Two batteries stand side by side on the 6 mm steel floor of a vehicle's equipment box. They need something round their feet that stops them sliding and gives their hold-down screws a thread.

Each battery is 168 mm long, 260 wide and 178 high, with 6 mm corner radii, and weighs 19.5 kg. Together they cover 168 × 520 mm. Cases vary by about a millimetre, so foam tape, 2 mm thick when squeezed, goes all round. A clamp bar crosses each battery, with M8 screws coming straight down 100 mm in front of and behind the pair's centre, 130 mm to either side. The floor has an 11 mm hole under each screw, so that its end can run right through the thread.

From that centre there is room for 125 mm forward and back and 272 mm to each side, but only 100 mm forward within 65 mm of the middle. Allow 10 m/s² for a bump. Dry, indoors. We build 40 a year.

The frame only has to hold the foot of the batteries, because the clamps hold them down. One flat ring, laser-cut from 8 mm S235 and welded to the steel floor, does both jobs without a bend.

Its opening is 172 × 524 mm, which leaves the 2 mm for tape on every side. The rim is 8 mm wide, so the ring measures 540 mm across in the 544 mm available. A bump at 10 m/s² pushes with 39 × 10 = 390 N, which the rim passes straight into the floor through its weld.

Four ears, 30 mm wide, reach 113 mm from the centre and carry the M8 threads. A thread in 8 mm plate is one diameter long, enough for hold-down screws, and this sets the thickness. Each hole's centre stands 13 mm from the end of its ear.

CAD program (build123d, mm):

```python
"""Battery frame."""

from build123d import *

SIDES = (-1, 1)


def corners(along, across):
    return [(i * along / 2, j * across / 2) for i in SIDES for j in SIDES]


BATTERY = (168, 260, 178)
BATTERY_R = 6
BATTERY_Y = BATTERY[1] / 2
LINER_T, FRAME_RIM, FRAME_T = 2, 10, 8  # foam tape 3 thick, squeezed to 2, takes up what the cases differ
CLAMP_L = 226
CLAMP_W = 30
CLAMP_SCREWS = 200
FRAME_HOLES = corners(CLAMP_SCREWS, 2 * BATTERY_Y)


def round_batteries(margin):
    with BuildSketch() as outline:
        RectangleRounded(BATTERY[0] + 2 * margin, 2 * BATTERY[1] + 2 * margin, BATTERY_R + margin)
    return outline.sketch


with BuildPart() as frame:
    with BuildSketch():
        add(round_batteries(FRAME_RIM))
        with GridLocations(0, 2 * BATTERY_Y, 1, 2):
            RectangleRounded(CLAMP_L, CLAMP_W, 8)
        add(round_batteries(LINER_T), mode=Mode.SUBTRACT)
        with Locations(*FRAME_HOLES):
            Circle(8 / 2, mode=Mode.SUBTRACT)  # M8
    extrude(amount=FRAME_T)

result = frame.part
```
